A toy robot's arm is swung by a crank inside the torso, through a clutch that slips at about 50 mN m when a child forces the arm. This part joins the two. Along the shoulder axis, with zero at the torso's outer face, the arm's cap has a square pocket of 12.2 mm from 1.9 to 4.1 mm outside. The torso's split bearing has a 9.25 mm bore and ends about 5 mm inside. Next come an acetal crank, 3 mm thick with a 5.55 mm bore, from 5.2 to 8.2 mm inside and free to turn, and a 1.6 mm disc with a 3.95 mm square hole, which must turn with the arm. A coil spring of 5.6 mm inside diameter presses on the disc with about 25 N and has to be held at a length of 6.2 mm. The torso is closed afterwards. Two go into each robot, 400,000 a year.

The shaft has four different sections along its length, which a moulding gives in one shot. PA6 slides on the acetal crank and takes a thread-forming screw.

A 12 mm square head, 2 mm thick, fills the cap's pocket and turns with it. The 9.06 mm journal runs in the 9.25 mm bearing and ends in a shoulder at 5.2 mm, against which the crank is pressed. The crank turns on a 5.4 mm spindle. From 8 mm inward the shaft is a 3.8 mm square that keys the disc and passes through the spring. At 50 mN m its torsion is about 50 / (0.208 x 3.8³) = 4 MPa.

The spindle stops 0.2 mm short of the crank's far face, so the spring always clamps the crank and not the shaft.

The end lies at 16 mm, which is 9.8 + 6.2. A washer-head screw in a pilot hole there sets the spring's length without adjustment. The journal is hollowed to 5.6 mm from the head, leaving a wall of 1.7 mm that cools evenly.

The model, in CadQuery:

```python
"""Shoulder shaft. Its square head lies in the cap; the crank turns on it under the clutch."""

import cadquery as cq

DRAFT = 1
PILOT_D = 1.6
CORE_DRAFT = 0.6
JOURNAL_D, JOURNAL_END, SPINDLE_D, SQUARE, SHAFT_HEAD = 9, -5.2, 5.4, 3.8, (12, 2, 4)
CRANK_THICK, DISC_THICK, CLUTCH_SPRING = 3, 1.6, (0.9, 7.4, 6.2, 8.8)  # wire, outside, fitted and free length

CRANK_FACE = JOURNAL_END - CRANK_THICK
SPRING_SEAT = CRANK_FACE - DISC_THICK
SHAFT_END = SPRING_SEAT - CLUTCH_SPRING[2]

size, start, end = SHAFT_HEAD
head = cq.Workplane("YZ", origin=(start, 0, 0)).rect(size, size).extrude(end - start).edges("|X").fillet(1)
journal = (
    cq.Workplane("ZY", origin=(start, 0, 0))
    .circle((JOURNAL_D + 0.06) / 2)
    .extrude(start - JOURNAL_END, taper=0.5)
)
spindle = (
    cq.Workplane("ZY", origin=(JOURNAL_END, 0, 0))
    .circle(SPINDLE_D / 2)
    .extrude(JOURNAL_END - CRANK_FACE - 0.2)
)
square = (
    cq.Workplane("ZY", origin=(CRANK_FACE + 0.2, 0, 0))
    .sketch()
    .rect(SQUARE, SQUARE)
    .vertices()
    .fillet(0.4)
    .finalize()
    .extrude(CRANK_FACE + 0.2 - SHAFT_END, taper=0.5)
)

bore = (
    cq.Workplane("ZY", origin=(end, 0, 0))
    .circle((JOURNAL_D - 3.4) / 2)
    .extrude(end - JOURNAL_END - 1.8, taper=DRAFT)
)
pilot = (
    cq.Workplane("YZ", origin=(SHAFT_END - 1, 0, 0))
    .circle((PILOT_D + 0.06) / 2)
    .extrude(1 + 8, taper=CORE_DRAFT)
)

shaft = head.union(journal).union(spindle).union(square).cut(bore).cut(pilot)

result = shaft
```
